A geared servomotor drives a carriage along a rack. This part joins the gear unit to the carriage and lets the fitter set the play between pinion and rack.

- Behind it: the gear unit's flange, with a spigot 80 mm across and 3 mm long on the output axis. Four M6 x 16 bolts come from behind through 8 mm of flange, on a 100 mm circle at 45 degrees.
- In front: the carriage's flat face, with four M8 screws 141 mm across and 100 mm in height, centred on the output axis. No bolt may stand out on this side.
- The rack lies below. Height adjustment: at least 8 mm either way.
- A rotating hub 70 mm across passes through the middle.
- Peak load: 130 N m about the axis.
- Dusty halls, occasional washing.
- 3,000 a year.

The part is a flat plate between two bolt patterns, so I cut it from S235 and mill it all over; both faces must be flat. It measures 160 x 140 x 15 mm.

The 80 mm bore takes the spigot and clears the hub by 5 mm all round. The four M6 holes are tapped in the plate itself. The bolts reach 8 mm into the thread and end 7 mm below the front face, which stays free for the carriage. At 9 kN each, friction holds 4 x 9 x 0.15 x 50 = 270 N m, twice the peak.

Upright slots of 9 x 29 mm take the M8 screws and give 10 mm of travel either way. They leave 5 mm of metal to the plate's sides and 5.5 mm to its top and bottom. The outer corners have a 6 mm radius, and the edges of both faces, bore and slots are chamfered by 0.5 mm. Powder coat protects the steel; bore, threads and all clamped faces are masked. These are the whole front face and, at the back, a circle of 122 mm for the 120 mm flange and a field of 18 x 38 mm round each slot for the M8 screws' heads and washers. Some 0.08 mm of coat would creep there, and 9 kN stretches an M6 bolt by only about 0.03 mm, so the bolts would go slack. The fitter waxes the bore before the hub goes in and, once the play is set, all other steel that still lies bare, round the slots and the flange and wherever the carriage leaves the front face open.

CAD program (build123d, mm):

```python
"""Mounting plate."""

import math
from build123d import *

def polar(radius, angle, about=(0, 0)):
    return about[0] + radius * math.cos(math.radians(angle)), about[1] + radius * math.sin(math.radians(angle))


PLATE_W, PLATE_H, PLATE_THICK, PLATE_CORNER, PLATE_EDGE = 160, 140, 15, 6, 0.5
SLOT_W, SLOT_L, SLOT_ACROSS, SLOT_APART = 9, 29, 141, 100
FLANGE_SPIGOT_D = 80
BOLT_CIRCLE = 100
BOLT_POINTS = [polar(BOLT_CIRCLE / 2, 45 + 90 * k) for k in range(4)]

with BuildPart() as plate:
    with BuildSketch():
        RectangleRounded(PLATE_W, PLATE_H, PLATE_CORNER)
        Circle(FLANGE_SPIGOT_D / 2, mode=Mode.SUBTRACT)
        with GridLocations(SLOT_ACROSS, SLOT_APART, 2, 2):
            SlotOverall(SLOT_L, SLOT_W, rotation=90, mode=Mode.SUBTRACT)
    extrude(amount=PLATE_THICK)
    chamfer(plate.faces().filter_by(Axis.Z).edges(), PLATE_EDGE)
    with Locations(*BOLT_POINTS):
        Hole(6 / 2)

result = plate.part
```
